- Closes the input side of a sealed robot joint gear and carries its shaft. Sizes run from the outer face, z = 0.
- Outside: fits a 115 mm H7 register once assembled. Twelve M4 bolts on a 102 mm circle, at 15° and every 30°, clamp the stack.
- Behind: a steel rim from z = 4 and a steel ring from z = 7.3, both 109.99 mm across, to be held on one axis with the shaft. The ring has M3 threads on the 102 mm circle at 0°, 90°, 180° and 270°; heads must not stand out.
- A 3 mm dowel stands 2.35 mm out of the rim at 30° on that circle.
- Shaft bearing 32 mm across, z = 8.5 to 17.5: 388 N radial, 230 N thrust both ways. Shaft seal 25 × 5 mm from z = 0.1.
- Between them the 15 mm shaft carries a circlip, z = 7.4 to 8.5. Its lugs sweep 21.5 mm across, and it goes on from outside before the seal.
- Room inside: 86 mm across to z = 6.8, then 60 mm across to z = 22.5.
- The whole gear may weigh 2 kg, so keep this light.
- 1,500 a year.

Low mass and accurate fits point to aluminium 6061-T6 turned from bar. Skirt bore and bearing seat are finished in one chucking, so they share an axis.

The skirt is bored 109.96 mm, 0.03 mm tight on rim and ring. Warmed by 40 K it opens about 0.1 mm and goes on by hand. Its grip spreads the rim, most at the lip, so the outside is 114.98 mm over the first 2 mm and then tapers to 114.90 mm. Once joined, it fits the register.

The plate is 4 mm thick where it is clamped and 5.5 mm inside the steel rim. A 50 mm boss reaches to z = 21.5 and leaves 9 mm of wall round the bearing. Thrust goes into a shoulder one way and a circlip groove the other.

Counterbores 2.8 mm deep sink M3 button heads, which are 1.65 mm high, and leave 1.2 mm under them. That is enough to hold the unit in handling; the M4 bolts do the clamping. A cap screw's 3 mm head would stand out 0.2 mm.

The part in FreeCAD (millimetres):

```python
"""Input cover. Z = 0 is the outer face."""

import math
import FreeCAD as App
import Part
from FreeCAD import Vector

EDGE = 0.3  # broken edges
HOLE_EDGE = 0.2  # the broken mouths of the holes on the outside
LEAD = 0.5  # lead-in chamfers
PILOT_UNDER = 0.01  # the steel pilots are ground h5, this much under their round size
SKIRT_GRIP = 0.03  # the thin skirt is bored P7, 0.01 to 0.06 tight on those pilots, so that the shaft runs on their axis
M3_CLEAR = 3.4
M4_CLEAR = 4.5
DOWEL_CLEAR = 3.2
DOWEL_SINK = 2.8
COVER_D, COVER_W, COVER_PLATE = 115, 10, 4
COVER_LAND_D = COVER_D - 0.02
COVER_LAND_W = 2
COVER_LIP_D = COVER_LAND_D - 0.08
HOUSING_D = 110
OUTER_D = HOUSING_D - PILOT_UNDER  # the steel rim and the steel ring behind the cover
COVER_BORE = OUTER_D - SKIRT_GRIP
HOUSING_PCD, HOUSING_BOLTS, HOUSING_BOLT_ANGLE = 102, 12, 15
SCREWS = 4  # M3, they keep the unit together in handling
HEAD_BORE_D, HEAD_BORE_DEEP = 6.5, 2.8
HOUSING_DOWEL_ANGLE = 30
WEB_D, WEB_T = 82, 5.5  # the cover is thicker inside the steel rim
BOSS_D, BOSS_END_AT, BOSS_FILLET = 50, 21.5, 3
FRONT_BEARING, FRONT_BEARING_AT = (15, 32, 9), 8.5  # 6002, held both ways in cover and shaft against the thrust
SHAFT_SEAL, SHAFT_SEAL_AT = (15, 25, 5), 0.1
FRONT_SEAT_D = FRONT_BEARING[1]  # H6: only the inner ring is tight, on the shaft, and the bearing keeps its clearance
SEAL_STOP_D, BEARING_STOP_D = 23, 28
CLIP_GROOVE_D, CLIP_GROOVE_W = 33.7, 1.3  # DIN 472 32 x 1.2
FRONT_BEARING_END_AT = FRONT_BEARING_AT + FRONT_BEARING[2]


def mouths(part, places, d, z):
    """The edges at the level z of the holes of the diameter d at these (x, y)."""
    return [e for e in part.Edges if isinstance(e.Curve, Part.Circle) for x, y in places
            if abs(2 * e.Curve.Radius - d) < 1e-3 and (e.Curve.Center - Vector(x, y, z)).Length < 1e-3]


def rims(part, *places):
    """The circular edges about the axis at these (diameter, z)."""
    return [e for d, z in places for e in mouths(part, [(0, 0)], d, z)]


def section(points):
    """Half a section through the axis from (diameter, z) corners."""
    corners = [Vector(d / 2, 0, z) for d, z in points]
    return Part.Face(Part.makePolygon(corners + corners[:1]))


def circle_of(pcd, count, angle=0):
    """The (x, y) of evenly spaced holes."""
    turns = [math.radians(angle + 360 * k / count) for k in range(count)]
    return [(pcd / 2 * math.cos(t), pcd / 2 * math.sin(t)) for t in turns]


HOUSING_BOLT_XY = circle_of(HOUSING_PCD, HOUSING_BOLTS, HOUSING_BOLT_ANGLE)
HOUSING_SCREW_XY = circle_of(HOUSING_PCD, SCREWS)
HOUSING_DOWEL_XY = circle_of(HOUSING_PCD, 1, HOUSING_DOWEL_ANGLE)


def holes(places, d, z, depth):
    """Plain holes from the level z, toward +Z or (negative depth) toward -Z."""
    return [Part.makeCylinder(d / 2, abs(depth), Vector(x, y, z), Vector(0, 0, depth)) for x, y in places]


seal_floor = SHAFT_SEAL_AT + SHAFT_SEAL[2]
cover = section([
    (SHAFT_SEAL[1], 0),
    (COVER_LAND_D, 0),
    (COVER_LAND_D, COVER_LAND_W),
    (COVER_LIP_D, COVER_W),
    (COVER_BORE, COVER_W),  # the skirt pilots on the steel rim and the steel ring
    (COVER_BORE, COVER_PLATE),
    (WEB_D, COVER_PLATE),
    (WEB_D, WEB_T),
    (BOSS_D, WEB_T),
    (BOSS_D, BOSS_END_AT),
    (FRONT_SEAT_D, BOSS_END_AT),
    (FRONT_SEAT_D, FRONT_BEARING_END_AT + CLIP_GROOVE_W),
    (CLIP_GROOVE_D, FRONT_BEARING_END_AT + CLIP_GROOVE_W),
    (CLIP_GROOVE_D, FRONT_BEARING_END_AT),
    (FRONT_SEAT_D, FRONT_BEARING_END_AT),  # seat of the 6002, 32 H6
    (FRONT_SEAT_D, FRONT_BEARING_AT),
    (BEARING_STOP_D, FRONT_BEARING_AT),
    (BEARING_STOP_D, FRONT_BEARING_AT - EDGE),
    (SEAL_STOP_D, FRONT_BEARING_AT - EDGE),
    (SEAL_STOP_D, seal_floor),
    (SHAFT_SEAL[1], seal_floor),  # seat of the shaft seal, 25 H8
]).revolve(Vector(0, 0, 0), Vector(0, 0, 1), 360)
cover = cover.makeFillet(BOSS_FILLET, rims(cover, (BOSS_D, WEB_T)))
cover = cover.makeChamfer(EDGE, rims(cover, (COVER_LAND_D, 0), (COVER_LIP_D, COVER_W), (COVER_BORE, COVER_W), (SHAFT_SEAL[1], 0)))
cover = cover.makeChamfer(LEAD, rims(cover, (FRONT_SEAT_D, BOSS_END_AT), (BOSS_D, BOSS_END_AT)))
cover = cover.cut(holes(HOUSING_BOLT_XY, M4_CLEAR, 0, COVER_PLATE))
cover = cover.cut(holes(HOUSING_SCREW_XY, M3_CLEAR, 0, COVER_PLATE))
cover = cover.cut(holes(HOUSING_SCREW_XY, HEAD_BORE_D, 0, HEAD_BORE_DEEP))
cover = cover.makeChamfer(HOLE_EDGE, mouths(cover, HOUSING_BOLT_XY, M4_CLEAR, 0) + mouths(cover, HOUSING_SCREW_XY, HEAD_BORE_D, 0))
cover = cover.cut(holes(HOUSING_DOWEL_XY, DOWEL_CLEAR, COVER_PLATE, -DOWEL_SINK))

result = cover
Part.show(result)
```
